We need the part that holds the X screw's nut behind the lowest slide of a manual probe positioner.

Datum: the rear end face of the slide's fixed base, on the centre line, at its underside.
- Base: two M2.5 threads, 5.8 mm deep, 3.75 mm up and 4 mm to either side. The end face is 6 mm high over the middle 12.5 mm, and 12 mm high beside that, out to 26 mm wide.
- Nut: M8 × 0.75, 6 mm long under a 12 mm head. Its axis is 14.5 mm up, and the head seats 20 mm behind the datum, facing rearward.
- The moving table's thrust plate, 10.5 mm wide with its lower edge 8 mm up, sweeps to 12.5 mm behind the datum; the table itself, from 12.5 mm up, to 10.5 mm.
- Parts of the slide above sweep over at 21.2 mm up.

Loads: 200 N rearward along the screw, or 100 N any way on the knob, up to 52.5 mm behind the datum. Clean room, 15 to 35 °C. 400 a year.

The thrust plate sweeps through the space between base and nut, so the bracket is an L that passes beneath it. The foot is 6.5 mm high and its top lies 1 mm under the plate. The upright begins 14 mm behind the base, 1.5 mm beyond the plate's reach. It is 6 mm thick, which gives the nut's full length a thread, and it stops 0.7 mm below the parts that sweep over.

A knock on the knob is the hard case: 100 N × 52.5 mm = 5.25 N m at the seat. The foot's section modulus there is about 125 mm³, so it sees 42 MPa. With 3.25 mm from screw to foot edge, each M2.5 screw takes about 810 N. Their heads sit in recesses open to the underside.

C45 steel bends a third as much as aluminium would. Seat, step, nut thread and screw holes are milled in one set-up. The nut pulls up square to the face under its head, which is milled from the other side, parallel to the seat within 0.02 mm, so the screw stands square to the base. Blackening adds almost nothing to the thread.

The model, in build123d:

```python
"""X bracket. Origin: on the screw's axis, in the plane of the base's rear end face, 14.5 above the brief's datum; x points rearward.

X_SCREW_Z, X_FOOT_Z and X_FOOT_SCREW_Z are levels counted from 20 below that datum.
"""

from typing import NamedTuple
from build123d import *

class Screw(NamedTuple):
    """An ISO 4762 size with its holes."""

    d: float
    pitch: float
    head: float
    key: float
    clear: float
    bore: float


M2_5 = Screw(2.5, 0.45, 4.5, 2, 2.9, 5)
EDGE = 0.3
BUSHING_D = 8
BRACKET_SCREW_Y = 4
BRACKET_HOLE = 2.7
X_SCREW_Z = 34.5
X_BRACKET_W, X_BRACKET_L, X_BRACKET_T, X_BRACKET_R = 18, 20, 6, 6
X_FOOT_Z, X_FOOT_H, X_HEEL_R = 20.5, 6.5, 1.5
X_FOOT_SCREW_Z, X_FOOT_SEAT = X_FOOT_Z + X_FOOT_H / 2, 15
ROOT_R = 1
HANGING = (Align.CENTER, Align.CENTER, Align.MAX)
FROM_CORNER = (Align.MIN, Align.MIN)
SIDES = (-1, 1)


def facing(normal, points):
    """Places on a face, with z out of it."""
    return [Plane(point, z_dir=normal).location for point in points]


def drilled(places, d, depth):
    with Locations(*places):
        Cylinder(d / 2, depth, align=HANGING, mode=Mode.SUBTRACT)


bottom = X_FOOT_Z - X_SCREW_Z
with BuildPart() as bracket:
    with BuildSketch(Plane.YZ) as rear:
        with Locations((0, bottom)):
            Rectangle(X_BRACKET_W, X_BRACKET_R - bottom, align=(Align.CENTER, Align.MIN))
        fillet(rear.vertices().group_by(Axis.Y)[-1], X_BRACKET_R)
    extrude(amount=X_BRACKET_L)
    chamfer(bracket.edges().group_by(Axis.X)[-1], EDGE)
    with BuildSketch(Plane.XZ) as side:
        with Locations((0, bottom)):
            Rectangle(X_BRACKET_L, X_FOOT_H, align=FROM_CORNER)
        with Locations((X_BRACKET_L - X_BRACKET_T, bottom)):
            Rectangle(X_BRACKET_T, X_BRACKET_R - bottom, align=FROM_CORNER)
        fillet(side.vertices().sort_by_distance((X_BRACKET_L, bottom))[0], X_HEEL_R)
        fillet(side.vertices().sort_by_distance((X_BRACKET_L - X_BRACKET_T, bottom + X_FOOT_H))[0], ROOT_R)
    extrude(amount=X_BRACKET_W, both=True, mode=Mode.INTERSECT)
    drilled(facing((1, 0, 0), [(X_BRACKET_L, 0, 0)]), BUSHING_D, X_BRACKET_T)
    screws = [(j * BRACKET_SCREW_Y, X_FOOT_SCREW_Z - X_SCREW_Z) for j in SIDES]
    drilled(facing((1, 0, 0), [(X_BRACKET_L, y, z) for y, z in screws]), BRACKET_HOLE, X_BRACKET_L)
    with BuildSketch(Plane.YZ.offset(X_FOOT_SEAT)):  # seats for the heads, open to the underside
        with Locations(*[(y, z - M2_5.bore / 2) for y, z in screws]):
            SlotCenterToCenter(M2_5.bore, M2_5.bore, rotation=90)
    extrude(amount=X_BRACKET_L - X_FOOT_SEAT, mode=Mode.SUBTRACT)

result = bracket.part
```
